The lid of a pulsation damper closes its air chamber against 7 bar and takes 3.75 kN from each of four rods. Up from its lower face, where a valve case hangs on M5 screws (x -30 and 24, y ±22 mm) with supply and exhaust passages at x -24 and 24, a barrel 163 mm outside and 136 inside ends at 2 mm on a 140x3 O-ring, a 13 mm screw head rises to 12.5 mm on the axis, and the M10 rods, on a 136 mm square, end at 38 mm, each with a nut on 9 mm of thread, a 4 mm washer and springs 20 mm wide and 20.7 tall. Air enters left through R1/4, past an 8 mm rubber ball against backflow, and leaves right through R1/8; 400 a year, each under 3 kg, stand in acid fumes at up to 100 °C.

At 0.72 L the plate weighs about 2 kg in 6061-T6 aluminium; steel would make it 5.7 kg, over the limit. It is milled and PTFE-coated against the fumes, with its outer edges broken by 0.5 to 1 mm for the coat.

The rods set the springs' seats: 38 - 9 - 4 - 20.7 = 4.3 mm above the lower face. The springs therefore sink into pockets 22.7 mm deep in a 27 mm plate, and the washers stand 2 mm proud, which the fitter can measure. Shear round a pocket's floor is 3750 N / (π x 20.5 x 4.3 mm²) = 14 MPa.

That thickness also has room for the air. Two 7 mm airways run in from the sides at 14 mm height and stop short of the central well, which is 15 mm deep and clears the screw head by 2.5 mm. The ball closes on a 90 degree seat round a 4 mm throat.

A register 2 mm deep centres the barrel, and a groove 2.3 mm deep squeezes its O-ring by 23%.

CAD program (build123d, mm):

```python
"""Top plate."""

from build123d import *

PLATE = 170
TOP_T = 27
CORNER = 1
EDGE = 0.5
BARREL_D = 163
BARREL_BORE, BARREL_SEAT, PLAY = 136, 2, 0.3  # PLAY: on the diameter of each register
ROD_PITCH = 136
ROD_HOLE = 11
MOUNT_PITCH = 100
WASHER = (20, 10.5, 4)
STACK_H = 20.7
STACK_POCKET = 20.5
WASHER_PROUD = 2
SUPPLY_PORT = {"name": "Rc1/4", "d": 12.8, "pitch": 1.337, "thread": 11, "core": 10.8, "mouth": 14.5}
EXHAUST_PORT = {"name": "Rc1/8", "d": 9.5, "pitch": 0.907, "thread": 7.5, "core": 8.2, "mouth": 11}
PORT_Z, PORTS = 14, (SUPPLY_PORT, EXHAUST_PORT)
PORT_DEPTH, AIRWAY, RISER = 15, 7, 6
BARREL_SEAL = (140, 3)
GROOVE = {3: (4, 2.3), 2: (2.7, 1.5)}
VALVE_X = 24
CASE_SCREWS = [(x, y) for x in (-30, 24) for y in (-22, 22)]  # uneven, so that the case fits one way only
SCREW_D = 5
SCREW_THREAD = 12
SCREW_CORE = 4.2
SCREW_DEPTH = 15
WELL_D = 16
WELL_DEPTH = 15
BALL_ROOM = (10, 6)
BALL_SEAT = 7.5
BALL_THROAT = 4
STACK_DEPTH = STACK_H + WASHER[2] - WASHER_PROUD
AIRWAY_L = PLATE / 2 - VALVE_X + AIRWAY / 2
SEAT_BORE = BARREL_BORE - 1
RODS, MOUNTS = ([(i * side / 2, j * side / 2) for i, j in ((-1, -1), (1, -1), (1, 1), (-1, 1))] for side in (ROD_PITCH, MOUNT_PITCH))
VALVES = [(-VALVE_X, 0), (VALVE_X, 0)]  # supply, exhaust
UP, DOWN = (Align.CENTER, Align.CENTER, Align.MIN), (Align.CENTER, Align.CENTER, Align.MAX)


def turned(profile, mode=Mode.ADD):
    """Revolves a section of (diameter, z) points about z."""
    with BuildSketch(Plane.XZ) as section:
        with BuildLine():
            Polyline([(d / 2, z) for d, z in profile], close=True)
        make_face()
    revolve(section.sketch, Axis.Z, mode=mode)


def bore(d, depth):
    Cylinder(d / 2, depth, align=DOWN, mode=Mode.SUBTRACT)


def countersink(mouth, d):
    Cone(d / 2, mouth / 2, (mouth - d) / 2, align=DOWN, mode=Mode.SUBTRACT)


def groove_sizes(seal):
    """Inside diameter, outside diameter and depth of an O-ring's face groove."""
    width, depth = GROOVE[seal[1]]
    return sum(seal) - width, sum(seal) + width, depth


def seal_groove(seal, z, way=-1):
    inner, outer, depth = groove_sizes(seal)
    turned([(inner, z), (outer, z), (outer, z + way * depth), (inner, z + way * depth)], Mode.SUBTRACT)


def at(points, z):
    return [Pos(x, y, z) for x, y in points]


def sides(x, z):
    """Two opposed places on the flow axis, each with its z pointing outward."""
    return [Pos(s * x, 0, z) * Rot(0, s * 90, 0) for s in (-1, 1)]


FLIP = Rot(180, 0, 0)


def square_plate(thickness):
    with BuildPart() as plate:
        Box(PLATE, PLATE, thickness, align=UP)
        chamfer(plate.edges().filter_by(Axis.Z), CORNER)
        chamfer(plate.edges().filter_by(Plane.XY), EDGE)
    return plate.part


def ring(d, hole, length):
    with BuildPart() as part:
        with BuildSketch():
            Circle(d / 2)
            Circle(hole / 2, mode=Mode.SUBTRACT)
        extrude(amount=length)
    return part.part


with BuildPart() as plate:
    add(square_plate(TOP_T))
    with Locations(at(RODS, TOP_T)):
        CounterBoreHole(ROD_HOLE / 2, STACK_POCKET / 2, STACK_DEPTH)
    add(ring(BARREL_D + PLAY, SEAT_BORE, BARREL_SEAT), mode=Mode.SUBTRACT)
    seal_groove(BARREL_SEAL, BARREL_SEAT, 1)
    with Locations(FLIP):
        bore(WELL_D, WELL_DEPTH)
        with Locations(VALVES[0]):  # check valve
            bore(*BALL_ROOM)
            bore(BALL_THROAT, PORT_Z)
            with Locations((0, 0, -BALL_ROOM[1])):
                countersink(BALL_SEAT, BALL_THROAT)
        with Locations(VALVES[1]):
            bore(RISER, PORT_Z)
        with Locations(CASE_SCREWS):  # M5
            bore(SCREW_D, SCREW_THREAD)
            bore(SCREW_CORE, SCREW_DEPTH)
    for place, port in zip(sides(PLATE / 2, PORT_Z), PORTS):
        with Locations(place):
            bore(AIRWAY, AIRWAY_L)
            bore(port["core"], PORT_DEPTH)
            bore(port["d"], port["thread"])
            countersink(port["mouth"], port["d"])

result = plate.part
```
